- Purpose: joins a robot's 0.74 kg head to the servo that tilts it.
- Datum: the tilt axis, along x; y rearward, z up, head level.
- Servo: horn and idler end at x ±15, each with two M2 threads 7 mm apart on y. On the horn's side a torque lever also offers M2 threads at z 16 and 22, flush with the horn's face.
- Head: four bosses with faces at y -21, at x ±8 and z 37 and 49, for 2.2 mm screws driven from behind.
- Fixed stops before and behind the axis must be met at 22 degrees up and down. The rear stops' faces lie 7 mm from the axis and lean back 22 degrees; the front ones lie 7.2 mm from it and lean forward 23.8 degrees.
- The part leaves the neck's cover through a window 38 mm wide.
- Loads: 1.1 N m from the servo at stall; 25 N when someone lifts the robot by its head.
- Presses up to 60 tonnes; 10,000 pieces a year.

Two faces 30 mm apart and a head in front call for a U: two legs on the servo and a web on the bosses. Bent from one 1.5 mm strip of DC01, it has no joints to work loose, and a progressive die pierces, bends and parts it within the press limit.

The legs stand 30.1 mm apart inside, so they slip over horn and idler. Outside they measure 33.1 mm, which leaves about 2.4 mm a side in the window, enough for the 1.6 mm screw heads. Round the axis each leg is about 14 mm deep and its front edge leans 1.8 degrees forward, so its edges land flat on the stops at 22 degrees. All the torque enters one leg, which is narrowest just above the lever's screws, at about 12 mm: 1100 / (1.5 x 12² / 6) = 31 MPa, far below yield.

Above the stops the legs lean forward to the web, which is 24 mm high and spreads its four screws by 16 and 12 mm. Both legs have the same holes, though only the horn's side uses the upper two. The piece is zinc-plated after forming, so its cut edges are covered as well.

The part in build123d (millimetres):

```python
"""Tilt bracket. A steel U from the tilt servo's horn and idler to the display carrier."""

import math
from build123d import *

DRAFT = 0.7
FIT = 0.1
SMALL = dict(d=2.2, length=6.5, pilot=1.7, clear=2.6, boss=4.4, well=4.7)
M2_CLEAR = 2.3
HORN_FACE = 15
HORN_PITCH = 7
STEEL = 1.5
KEY_SCREWS = (16, 22)
BRACKET_Y, BRACKET_Z, BRACKET_R, BRACKET_KNEE = -21, (31, 55), 7, (-8, 25)  # from the tilt axis
BRACKET_SCREWS, BRACKET_X = [(8, 37), (8, 49)], HORN_FACE + FIT / 2
CUT = Mode.SUBTRACT


def tan(degrees):
    return math.tan(math.radians(degrees))


def pairs(points):
    """Each point and its twin on the other side of the robot."""
    return [(s * p[0], *p[1:]) for p in points for s in (1, -1)]


def peg(a, b, d, draft=DRAFT):
    """A round pin from a, where it is d across, to b; it grows by the draft on its way."""
    way = Vector(b) - Vector(a)
    plane = Plane(origin=a, z_dir=way)
    return Solid.make_cone(d / 2, d / 2 + way.length * tan(draft), way.length, plane) if draft else Solid.make_cylinder(d / 2, way.length, plane)


def hole(a, b, d):
    return peg(a, b, d, 0)


def span(size, middle=0):
    return middle - size / 2, middle + size / 2


LEG_HOLES = [(y, 0) for y in span(HORN_PITCH)] + [(0, z) for z in KEY_SCREWS]


def bracket_leg():
    """The outline of a leg about the tilt axis, from the bend on: y, z and the radius of each corner."""
    bend, (low, high) = BRACKET_Y + 2 * STEEL, BRACKET_Z
    return [(bend, low, 0), (bend + 3, low, 1), (*BRACKET_KNEE, 6), (-BRACKET_R, -BRACKET_R, BRACKET_R - 0.5),
            (BRACKET_R, -BRACKET_R, BRACKET_R - 0.5), (BRACKET_R, 20, 10), (bend + 8, high, 4), (bend, high, 0)]


with BuildPart() as bracket:
    with BuildSketch(Plane.XY.offset(BRACKET_Z[0])) as channel:
        for more, mode in ((STEEL, Mode.ADD), (0, CUT)):
            with Locations((0, BRACKET_Y + STEEL - more + 10)):
                RectangleRounded(2 * (BRACKET_X + more), 20, STEEL + more, mode=mode)
        with Locations((0, BRACKET_Y + 2 * STEEL + 20)):
            Rectangle(60, 40, mode=CUT)
    extrude(channel.sketch, amount=BRACKET_Z[1] - BRACKET_Z[0])
    with BuildSketch(Plane.YZ.offset(BRACKET_X), Plane.YZ.offset(-BRACKET_X - STEEL)) as legs:
        Polygon(*(corner[:2] for corner in bracket_leg()), align=None)
        for y, z, r in bracket_leg():
            if r:
                fillet(legs.vertices().sort_by_distance((y, z, 0))[0], r)
        with Locations(LEG_HOLES):
            Circle(M2_CLEAR / 2, mode=CUT)
    extrude(legs.sketch, amount=STEEL, dir=(1, 0, 0))
    add([hole((x, BRACKET_Y - 1, z), (x, BRACKET_Y + 3, z), SMALL["clear"]) for x, z in pairs(BRACKET_SCREWS)], mode=CUT)

result = bracket.part
```
